Between two stages of a small servo's gear train, this gear takes the drive from a small pinion and passes it to the output wheel. Heights are from the face that it stands on.
- Turns on a fixed 1.2 mm pin at about 400 rpm. It stands on a turning steel land 1.76 mm across; a plastic face with a 1.5 mm hole lies at 4.15 mm. End play 0.15 mm.
- Driven at 6.1 mm centres by 12 teeth, module 0.25, shift +0.5, tip 3.74 mm; reduction 3 or more.
- Drives, at 6.1 mm centres, 32 teeth, module 0.3, shift -0.20, tip 10.16 mm, lying from 1.65 to 4 mm; reduction 4.
- All teeth 20 degrees, 0.03 mm backlash.
- At stall it passes on 0.34 N m at the output wheel, 75 N on the tooth.
- Our finest gear hob is module 0.3.
- 100,000 a year, greased for life.

The 75 N on one small tooth decides the material. With 2.2 mm of face and a form factor near 0.35 the pinion's root sees about 325 MPa, so I use 42CrMo4 hardened to 48 HRC.

The wheel's module 0.25 is finer than our hob. I mould wheel and pinion from powder in one piece, which also saves a joint, and ream the bore to 1.22 mm.

A reduction of 4 sets eight teeth on the pinion. So few would be undercut, so the profile is shifted by 0.55. The root is then 1.88 mm and leaves 0.33 mm of steel round the bore. The wheel has 37 teeth and is 1.3 mm wide, which keeps it 0.2 mm under the output wheel even when it has risen by all its end play.

The gear is 4 mm long. Its last 0.1 mm is a plain land, 1.8 mm across, so that no teeth scrape the plastic above.

The model, in FreeCAD:

```python
"""Third gear."""

import math

import FreeCAD as App
import Part
from FreeCAD import Vector

DECK_Z = 18
PIN_Y = -6.1


class Gear:
    def __init__(self, module, teeth, shift, tip_d, root_d, thinning):
        self.module = module
        self.teeth = teeth
        self.shift = shift
        self.tip_d = tip_d
        self.root_d = root_d
        self.thinning = thinning


def involute(angle):
    return math.tan(angle) - angle


def gear_pair(module, teeth, centres, shift, tips):
    """A pinion with that profile shift, and the wheel that meshes with it at those centres."""
    alpha = math.radians(PRESSURE_ANGLE)
    working = math.acos(module * sum(teeth) * math.cos(alpha) / (2 * centres))
    both_shifts = (involute(working) - involute(alpha)) * sum(teeth) / (2 * math.tan(alpha))
    return (Gear(module, teeth[0], shift, tips[0], 2 * (centres - ROOT_ROOM) - tips[1], BACKLASH / 3),
            Gear(module, teeth[1], both_shifts - shift, tips[1], 2 * (centres - ROOT_ROOM) - tips[0], 2 * BACKLASH / 3))


PRESSURE_ANGLE, BACKLASH, ROOT_ROOM, ROOT_ROUNDING = 20, 0.03, 0.08, 0.04
SECOND_PINION, THIRD_WHEEL = gear_pair(0.25, (12, 37), -PIN_Y, 0.5, (3.74, 9.42))
THIRD_PINION, OUTPUT_WHEEL = gear_pair(0.3, (8, 32), -PIN_Y, 0.55, (3.24, 10.16))
FIRST_W, SECOND_W, THIRD_W, OUTPUT_W = 0.6, 0.8, 1.3, 2.2  # face widths
BORE_PLAY = 0.02
GEAR_BREAK = 0.1
THRUST_LAND_H = 0.1
PIN_END_PLAY, SECOND_END_PLAY, OUTPUT_END_PLAY, WHEEL_GAP, CASE_GAP = 0.15, 0.1, 0.15, 0.2, 0.15
PIN_SEAT_Z = DECK_Z + CASE_GAP
BUSH_TOP_Z = PIN_SEAT_Z + FIRST_W + PIN_END_PLAY + WHEEL_GAP
THIRD_SEAT_Z = BUSH_TOP_Z + SECOND_W + SECOND_END_PLAY + OUTPUT_END_PLAY + WHEEL_GAP
OUTPUT_SEAT_Z = THIRD_SEAT_Z + THIRD_W + PIN_END_PLAY + WHEEL_GAP
CEILING_Z = OUTPUT_SEAT_Z + OUTPUT_W + OUTPUT_END_PLAY + CASE_GAP
THIRD_L = CEILING_Z - THIRD_SEAT_Z - PIN_END_PLAY
PIN_D = 1.2


def polar(r, angle):
    return Vector(r * math.cos(angle), r * math.sin(angle), 0)


def half_tooth(gear, r):
    """Half the angle that a tooth takes at radius r; radial under the base circle."""
    alpha, pitch_r = math.radians(PRESSURE_ANGLE), gear.module * gear.teeth / 2
    thickness = gear.module * (math.pi / 2 + 2 * gear.shift * math.tan(alpha)) - gear.thinning
    roll = math.acos(min(1, pitch_r * math.cos(alpha) / r))
    return thickness / (2 * pitch_r) + involute(alpha) - involute(roll)


def gear_outline(gear):
    """Involute teeth with rounded roots, the first centred on +X."""
    root_r, tip_r, step = gear.root_d / 2, gear.tip_d / 2, 2 * math.pi / gear.teeth
    foot_r, base_r = root_r + ROOT_ROUNDING, gear.module * gear.teeth / 2 * math.cos(math.radians(PRESSURE_ANGLE))
    start_r = max(foot_r, base_r)
    radii = [start_r + (tip_r - start_r) * (k / 4) ** 1.5 for k in range(5)]
    top, foot = half_tooth(gear, tip_r), half_tooth(gear, foot_r)
    sides = []
    for side in (-1, 1):
        flank = [polar(r, side * half_tooth(gear, r)) for r in radii]
        edges = []
        if base_r > foot_r:
            edges.append(Part.LineSegment(polar(foot_r, side * foot), flank[0]).toShape())
        spline = Part.BSplineCurve()
        spline.interpolate(flank)
        edges.append(spline.toShape())
        sides.append(edges)
    tip = Part.Arc(polar(tip_r, -top), polar(tip_r, 0), polar(tip_r, top)).toShape()
    root = Part.Arc(polar(foot_r, foot), polar(root_r, step / 2), polar(foot_r, step - foot)).toShape()
    tooth = sides[0] + [tip] + sides[1][::-1] + [root]
    return Part.Face(Part.Wire([edge.rotated(Vector(0, 0, 0), Vector(0, 0, 1), 360 * k / gear.teeth)
                                for k in range(gear.teeth) for edge in tooth]))


wheel = THIRD_WHEEL
width = THIRD_W
pinion = THIRD_PINION
length = THIRD_L
bore = PIN_D + BORE_PLAY
land_h = THRUST_LAND_H

gear = gear_outline(wheel).extrude(Vector(0, 0, width))
gear = gear.multiFuse([
    gear_outline(pinion).extrude(Vector(0, 0, length - land_h)),
    Part.makeCylinder(pinion.root_d / 2 - ROOT_ROUNDING, length),
]).removeSplitter()
gear = gear.cut(Part.makeCylinder(bore / 2, length + 2, Vector(0, 0, -1)))
gear = gear.cut(Part.makeCone(bore / 2 + GEAR_BREAK, bore / 2, GEAR_BREAK, Vector(0, 0, length), Vector(0, 0, -1)))

result = gear
Part.show(result)
```
